A steering crank turns on the upright shaft of a gearbox. It needs hard stops 2 degrees past its working range of 20 degrees each way, and its angle sensor needs a seat. One piece should do both.

Datum: shaft axis and the gearbox's top face, 80 mm square; x along the crank. The shaft is 20 mm thick there. The face has M5 threads at x -28 and 6, y ±30. The crank's sides are flat and parallel, 36 mm apart, from 7 to 23 mm above the face. Behind the shaft, its tail and clamp screw sweep as far as x -28.5. The drive motor rises above the face from x -58. The sensor sits 24 mm up, on two M3 screws at x -38, y ±14. The gearbox can push with 45 N m. Some damp gets in. One per vehicle, 20 a year.

Loose pins would have only a thin plate to grip, so I mill everything from one block of 7075: a 5 mm base, two 10 mm posts and the sensor's pad.

The posts meet the crank's flat sides 36 mm from the shaft. At 22 degrees that puts them at x 24.8, y ±34.8. The gearbox then pushes with 45 / 0.036 = 1,250 N, about 10 mm above the base. A 10 mm post bends to 12,500 / 98 = 127 MPa, with plenty left for a hard knock.

The pad is 16 x 36 mm and starts at x -30, just behind the crank's sweep. Posts and pad share one height, 24 mm, so a single facing cut finishes them. The base is 92 x 86 mm, which takes in the pad and ends 12 mm before the motor. Its four M5 screws are countersunk, because the crank passes 2 mm above. A 28 mm hole clears the shaft.

CAD program (CadQuery, mm):

```python
"""Stop plate. On the steering gearbox: two hard stops for the bellcrank, and a pad for the encoder's reader."""

import cadquery as cq

STEER, STEER_SPARE = 20, 2
GEARBOX = 80
GEARBOX_TOP = 70
SERVO_SCREWS = [(x, y) for x in (-28, 6) for y in (-30, 30)]
CRANK_Z, CRANK_T, CRANK_HALF = 77, 16, 18
RING_Z = CRANK_Z + CRANK_T + 1
STOP_PLATE_T, STOP_POST_D, STOP_POST_AT = 5, 10, 36
READER_X = -38
PITCH = {3: 0.5, 4: 0.7, 5: 0.8, 6: 1, 8: 1.25, 10: 1.5, 12: 1.75}
CLEAR = {3: 3.4, 4: 4.5, 5: 5.5, 6: 6.6, 8: 9, 10: 11, 12: 13.5}
SUNK_HEAD = 2.24  # ISO 10642, times the thread


def on(place, x, y, z=0):
    return (place * cq.Location((x, y, z))).toTuple()[0]


STOP_H = RING_Z - GEARBOX_TOP
STOP_POSTS = [
    on(
        cq.Location((0, 0, 0), (0, 0, 1), side * (STEER + STEER_SPARE)),
        STOP_POST_AT,
        side * (CRANK_HALF + STOP_POST_D / 2),
    )[:2]
    for side in (-1, 1)
]
READER_SCREWS = [(READER_X, -14), (READER_X, 14)]

posts = cq.Workplane("XY").pushPoints(STOP_POSTS).circle(STOP_POST_D / 2).extrude(STOP_H)
pad = cq.Workplane("XY").center(READER_X, 0).rect(16, 36).extrude(STOP_H).edges("|Z").fillet(6)

plate = (
    cq.Workplane("XY")
    .rect(GEARBOX + 12, GEARBOX + 6)
    .extrude(STOP_PLATE_T)
    .edges("|Z")
    .fillet(6)
    .cut(cq.Workplane("XY").circle(14).extrude(STOP_PLATE_T))
    .union(posts)
    .union(pad)
)

# Countersunk holes for ISO 10642 screws, from the top face
plate = (
    plate.copyWorkplane(cq.Workplane("XY", origin=(0, 0, STOP_PLATE_T)))
    .pushPoints(SERVO_SCREWS)
    .cskHole(CLEAR[5], SUNK_HEAD * 5, 90)
)

# Tapped holes for the reader, each with its tap drill below the thread
plate = (
    plate.copyWorkplane(cq.Workplane("XY", origin=(0, 0, STOP_H)))
    .pushPoints(READER_SCREWS)
    .hole(3, 9)
    .copyWorkplane(cq.Workplane("XY", origin=(0, 0, STOP_H)))
    .pushPoints(READER_SCREWS)
    .hole(3 - PITCH[3], 9 + 3 * PITCH[3])
)

result = plate
```
